- Fixed half of a folding arm's hinge on a small drone. Datum: hinge axis, z = 0 on the face where the arm's sleeve turns.
- Sleeve: 3.86 mm bore, 0.6 mm thick there. Its stop lug, radii 2.75 to 3.75 and 30° wide, reaches to z = -1.1. The arm turns 124° between stops.
- A cam with a flat-sided bore slides from z = 1.5 upward and must not turn.
- A 57 to 90 N spring, 4.1 mm inside, surrounds the axis. A Ø1.4 pin along the axis holds it down: its collar rests at z = 7.1, its end is riveted underneath.
- Two 1.4 mm screws at radius 5.6, at ±90° from mid-travel, into plastic posts.
- Worst load: 10 N at 63.5 mm, or 0.64 N m, bending or turning.
- Outdoors. 1,000,000 a year.

At 3.25 mm radius, 0.64 N m puts about 195 N on one end of the stop slot, so this is hardened steel: 420 stainless. Plate, post and slot come as one piece from metal injection moulding, which a million small, non-round parts a year justify.

The post is 3.8 mm across: it runs in the 3.86 bore and stays inside the spring. It is round up to z = 1.1 for the sleeve, then has flats 2.6 mm apart that keep the cam from turning. A 1.45 mm bore takes the pin. Even if the flat part carried all the bending, its section modulus is about 3.45 mm³ and the stress about 185 MPa, low for this steel when hardened.

The plate is 1.2 mm thick. Its slot spans 154°, the 124° of travel plus the lug's 30°. Two ears, 3 mm wide, reach out to the screws, so the plate is no larger than it must be.

The model, in CadQuery:

```python
"""Rear hinge base."""

import cadquery as cq

CLEAR = 1.6
BOSS = 3.2
REAR_FOLD = 124
HINGE_PLATE, HINGE_SCREW_R = 1.2, 5.6
REAR_HINGE_SCREWS = (-90, 90)
POST_D, POST_FLATS = 3.8, 2.6  # the hardened post is one with its base, and takes the arm's bending
PIN_D = 1.4
COLLAR_H = 0.8
SLEEVE_FLOOR = 0.6
NOSE_Z = 1.3
CAM_T = 1.0
SPRING_FITTED = 5.4
STOP_R, STOP_ANGLE = (2.75, 3.75), 30

CAM_Z = NOSE_Z + 0.2
SPRING_Z = CAM_Z + CAM_T
SPRING_TOP = SPRING_Z + SPRING_FITTED
POST_TOP = SPRING_TOP - COLLAR_H
fold = REAR_FOLD
screws = REAR_HINGE_SCREWS

plate = (
    cq.Workplane("XY", origin=(0, 0, -HINGE_PLATE))
    .circle(STOP_R[1] + 0.8)
    .extrude(HINGE_PLATE)
    .polarArray(HINGE_SCREW_R - 1, screws[0], 360, len(screws))
    .slot2D(2 + BOSS - 0.2, BOSS - 0.2)
    .extrude(HINGE_PLATE)
    .polarArray(HINGE_SCREW_R, screws[0], 360, len(screws))
    .circle(CLEAR / 2)
    .cutThruAll()
)

stop_angle = fold + STOP_ANGLE
stop_slot = (
    cq.Workplane("XZ")
    .moveTo(STOP_R[0] - 0.1, -2)
    .lineTo(STOP_R[1] + 0.1, -2)
    .lineTo(STOP_R[1] + 0.1, 1)
    .lineTo(STOP_R[0] - 0.1, 1)
    .close()
    .revolve(stop_angle, (0, 0), (0, 1))
    .rotate((0, 0, 0), (0, 0, 1), -stop_angle / 2)
)

# round for the sleeve, flat for the cam
flats = (
    cq.Workplane("XY", origin=(0, 0, SLEEVE_FLOOR + 0.5))
    .rarray(1, POST_FLATS + POST_D, 1, 2)
    .rect(2 * POST_D, POST_D)
    .extrude(POST_TOP)
)
post = cq.Workplane("XY").circle(POST_D / 2).extrude(POST_TOP).faces(">Z").chamfer(0.2).cut(flats)

bore = cq.Workplane("XY", origin=(0, 0, -2)).circle((PIN_D + 0.05) / 2).extrude(POST_TOP + 3)

result = plate.cut(stop_slot).union(post).cut(bore)
```
